The rear end of a cutting machine's bed needs a cover that closes it, laps its side panels' rear edges and comes off for service. Heights are from the floor, widths from the centre line and depths from the cover's outer face. The cladding runs from 180 to 865 high and 990 to each side, and the side panels' rear edges stand 2 deep. A cross tube's underside lies at 182, with M6 threads 60 deep at 0 and ±600; legs begin at ±805. A deck's top lies at 863, with M4 nuts 16 deep at 0 and ±600; it is 2 mm sheet that reaches back 495 mm from its own tube, and only the cover holds up its rear edge. The side panels' top rims reach in to ±976. Two 250 mm pipes pass at ±550, 470 high, and an emergency stop for a 22.5 mm hole sits at -720, 760 high. Two way bellows, 793 to 973 out on each side and 782 to 862 high, end on the cover's inner face, held by foam tape. It sees dust and knocks; 120 a year.

One sheet of 2 mm DC01, laser cut and folded, covers the whole 1980 x 685 mm end. It weighs about 22 kg, which two people hang easily.

Two flanges stiffen the long edges and also hold the panel. The upper one is 28 mm deep and lies on the deck, with three M4 holes. It carries the deck's rear edge, which sinks by over 10 mm when the panel is off, out of reach of the 8 mm screws in the program. All three must be M4 x 30: they catch the nuts, draw the edge up as they are tightened, and stay in. The lower one is 80 mm deep and goes under the cross tube, with three M6 holes that are reached from below, so no screw shows on the face.

The lower flange stops at ±800, 5 mm short of the legs, and the upper one at ±975, just inside the side panels' rims. The pipes get 254 mm holes: 2 mm all round lets the panel slide off over them without touching their paint. The bellows follow it out and are then peeled from its inner face; they get new tape when it goes back. The stop button has its own 22.5 mm hole. The panel is powder coated after folding.

CAD program (CadQuery, mm):

```python
"""Rear panel. Its outer face lies at x = -2050, and x runs into the machine; y is the width from the centre line, z the height from the floor."""

import cadquery as cq

SHEET = 2
END_X, SIDE_Y, SKIRT_Z, TOP_Z, RIM_W = 2050, 990, 180, 865, 14
STUB_D = 250
STUB_Y = 550
STUB_Z = 470
TUBE = 150
FRAME_Y = 880
FRAME_X = -155
LEG_PITCH = 1800
CROSS_W = 80
FRAME_IN = FRAME_Y - TUBE / 2
LEG_XS = [FRAME_X + k * LEG_PITCH for k in (-1, 0, 1)]
CLIP_PITCH = 600
REAR_TUBE_X = LEG_XS[0] - TUBE / 2 + CROSS_W / 2
REAR_STOP_AT = (-END_X, -720, 760)  # the emergency stop
PANEL_HOLE = 22.5
SIDES = (1, -1)
CLEARANCE = {3: 3.4, 4: 4.5, 5: 5.5, 6: 6.6, 8: 9, 10: 11, 12: 13.5}
BEND = 2 * SHEET  # outside radius of the folds


def notches(inner_y, low, high):
    """Blocks that clear both ends of a flange, from inner_y out to the sides."""
    return (
        cq.Workplane("XY", origin=(0, 0, low))
        .pushPoints([(-END_X / 2, side * (inner_y + SIDE_Y) / 2) for side in SIDES])
        .rect(END_X, SIDE_Y - inner_y)
        .extrude(high - low)
    )


def screw_holes(x, z, d):
    """A row of three clearance holes through a flange whose underside is at z."""
    return (
        cq.Workplane("XY", origin=(x, 0, z))
        .rarray(1, CLIP_PITCH, 1, 3)
        .circle(CLEARANCE[d] / 2)
        .extrude(SHEET)
    )


# folded sheet, with an inside radius of one thickness
panel = (
    cq.Workplane("XZ")
    .moveTo(28 - END_X, TOP_Z)
    .lineTo(BEND - END_X, TOP_Z)
    .tangentArcPoint((-END_X, TOP_Z - BEND), relative=False)
    .lineTo(-END_X, SKIRT_Z + BEND)
    .tangentArcPoint((BEND - END_X, SKIRT_Z), relative=False)
    .lineTo(REAR_TUBE_X + 20, SKIRT_Z)
    .lineTo(REAR_TUBE_X + 20, SKIRT_Z + SHEET)
    .lineTo(BEND - END_X, SKIRT_Z + SHEET)
    .tangentArcPoint((SHEET - END_X, SKIRT_Z + BEND), relative=False)
    .lineTo(SHEET - END_X, TOP_Z - BEND)
    .tangentArcPoint((BEND - END_X, TOP_Z - SHEET), relative=False)
    .lineTo(28 - END_X, TOP_Z - SHEET)
    .close()
    .extrude(SIDE_Y, both=True)
)

panel = panel.cut(notches(FRAME_IN - 5, 0, SKIRT_Z + 2 * SHEET + 1))
panel = panel.cut(notches(SIDE_Y - RIM_W - 1, TOP_Z - 2 * SHEET - 1, TOP_Z))

# stub openings and the emergency stop
panel = panel.cut(
    cq.Workplane("YZ", origin=(-END_X, 0, 0))
    .pushPoints([(side * STUB_Y, STUB_Z) for side in SIDES])
    .circle((STUB_D + 4) / 2)
    .extrude(SHEET)
)
panel = panel.cut(
    cq.Workplane("YZ", origin=REAR_STOP_AT).circle(PANEL_HOLE / 2).extrude(SHEET)
)

# screws into the cross tube and the deck
panel = panel.cut(screw_holes(REAR_TUBE_X, SKIRT_Z, 6))
panel = panel.cut(screw_holes(12 - END_X + 4, TOP_Z - SHEET, 4))

result = panel
```
